- Idle-side pivot of a small robot wrist; a servo drives the other side.
- Datum: the forearm's side face, measured along the pivot axis.
- In the forearm: a bore of 8.0 mm, 9.5 mm deep. An M2 screw crosses it 3.5 mm from its bottom. Its head seats 6 mm from the axis and its threaded end reaches 2 mm past the axis.
- Outside: a 0.5 mm gap, then the wrist fork's cheek, 9 mm thick, with an 8.1 mm eye that swings through 180° on the pin.
- Load: wrist, hand and payload, 145 g, so 1.4 N if this side takes it all.
- It must come out with a screwdriver when the wrist is serviced.
- 100 a year, dry.

At 1.4 N, 5 mm out from the bore's mouth, a 7.8 mm pin bends with 7 N mm / 46.6 mm³ = 0.15 MPa. Printed PLA is ample, even standing up with its layers across the load, and standing is how it comes out roundest. It is printed solid.

A diameter of 7.8 mm slides into the bore with 0.2 mm of play and leaves 0.3 mm in the eye, so the cheek turns on the pin while the cross screw keeps the pin still. The length is 20 mm: 9.5 in the forearm, 0.5 of gap, 9 through the cheek and 1 proud, so the eye bears over its full width.

The cross hole is 1.7 mm, for the M2 screw to form its own thread, and goes right through, so the screw cannot bottom. Both ends have 0.5 mm chamfers for easy entry.

CAD program (CadQuery, mm):

```python
"""Wrist pin. Held by a cross screw from the forearm's underside, which is toward -y.
z = 0 is the pin's inner end, at the bore's bottom, 9.5 mm inside the forearm's side face; z points outward."""

import cadquery as cq

SMALL_PILOT = 1.7  # for 2 and 2.2 mm screws
LEAD_IN = 0.5
PIN_PLAY = 0.2
WRIST_PIN_D = 8
WRIST_PIN_L = 20
CROSS_SCREW_AT = 3.5
CROSS_SCREW_SEAT = 6

cross_screw = (
    cq.Workplane("XZ", origin=(0, -CROSS_SCREW_SEAT, CROSS_SCREW_AT))
    .circle(SMALL_PILOT / 2)
    .extrude(-2 * CROSS_SCREW_SEAT)
)

pin = (
    cq.Workplane("XY")
    .circle((WRIST_PIN_D - PIN_PLAY) / 2)
    .extrude(WRIST_PIN_L)
    .edges("%CIRCLE")
    .chamfer(LEAD_IN)
    .cut(cross_screw)
)

result = pin
```
